In a 690 V cam switch this part pushes a contact bridge outward when the cam's lobe comes round, and lets it return. Radii are from the cam's axis; depths are from the cam's front face.

- Polyamide cam, 6.4 mm wide: lobe radius 7.7 mm, base radius 5.4 mm, flanks meeting the follower at up to 31 degrees.
- Bridge: 1 mm thick, 4.8 mm wide, centred at depth 3.95 mm. Its inner face is at radius 16.2 mm on the lobe and 1.6 mm further in when closed. Its front edge has a notch 3.3 mm long and 0.8 mm deep. It must be free to rock until both ends touch, and the cam must then be clear.
- Two springs load the bridge with 2.7 N each.
- Guides: 1.9 mm wide from radius 8.1 to 10.8 mm; 3.3 mm wide from 15.2 to 19.4 mm, where the room ends. In depth the room runs from -0.15 to 6.55 mm; ribs at its rear keep the bridge from sliding out backward.
- Arcs burn nearby. It runs dry.

400,000 a year.

A T shape fits the two guides. The stem is 1.6 mm wide with a fully rounded nose; the head is 3 mm wide. Each has 0.15 mm of play a side. The part is 10.8 mm long, and even in the closed position 1.7 mm of the head stays in the outer guide, so it can't catch on re-entry.

The bridge lies in a slot 1.15 mm high, open at the rear. The 0.15 mm to spare lets it rock. In front of the slot a web 2.25 mm thick joins the head's two halves and sits in the bridge's notch, which keeps the bridge from sliding lengthwise. When the contacts are closed, the nose stands about 0.6 mm off the cam.

The material is flame-retardant, glass-filled PBT, for the arcs and because it rubs dry on polyamide. The mould parts in the middle plane, with the gate on the outer end, away from the nose.

The model, in CadQuery:

```python
"""Follower. x lies along the switch, from the cam's front face; the nose is at y = 0."""

import cadquery as cq

PLAY = 0.15  # a side, between mouldings that run in each other
DECK_PITCH = 9.5
RIM = 1.5
FLOOR = RIM + 1.3
POLE_Z = (FLOOR + DECK_PITCH + RIM) / 2  # middle plane of the bridge
CAM_LOBE = 7.7
CAM_AT = FLOOR + PLAY
CAM_W = DECK_PITCH - FLOOR - 2 * PLAY
FOLLOWER_W = 1.6
FOLLOWER_L = 10.8
FOLLOWER_HEAD = 3
LIFT = 1.6
TERMINAL_TOP = 13.6
BRIDGE_W = 4.8
BRIDGE_T = 1
BRIDGE_NOTCH = 0.8
TIP_H = 0.5
BRIDGE_Y = TERMINAL_TOP + 2 * TIP_H + LIFT

slot_y, web = BRIDGE_Y - CAM_LOBE, POLE_Z - BRIDGE_W / 2 + BRIDGE_NOTCH - 0.1 - CAM_AT
follower = (
    cq.Workplane("YZ")
    .moveTo(FOLLOWER_W / 2, FOLLOWER_W / 2)
    .threePointArc((0, 0), (FOLLOWER_W / 2, -FOLLOWER_W / 2))
    .lineTo(slot_y - 0.8, -FOLLOWER_W / 2)
    .lineTo(slot_y - 0.8, -FOLLOWER_HEAD / 2)
    .lineTo(FOLLOWER_L, -FOLLOWER_HEAD / 2)
    .lineTo(FOLLOWER_L, FOLLOWER_HEAD / 2)
    .lineTo(slot_y - 0.8, FOLLOWER_HEAD / 2)
    .lineTo(slot_y - 0.8, FOLLOWER_W / 2)
    .close()
    .extrude(CAM_W)
)
# slot in which the bridge can rock until both its tips bear
slot = (
    cq.Workplane("XY")
    .box(CAM_W, BRIDGE_T + 0.15, FOLLOWER_HEAD, centered=(False, False, True))
    .translate((web, slot_y, 0))
)

result = follower.cut(slot)
```
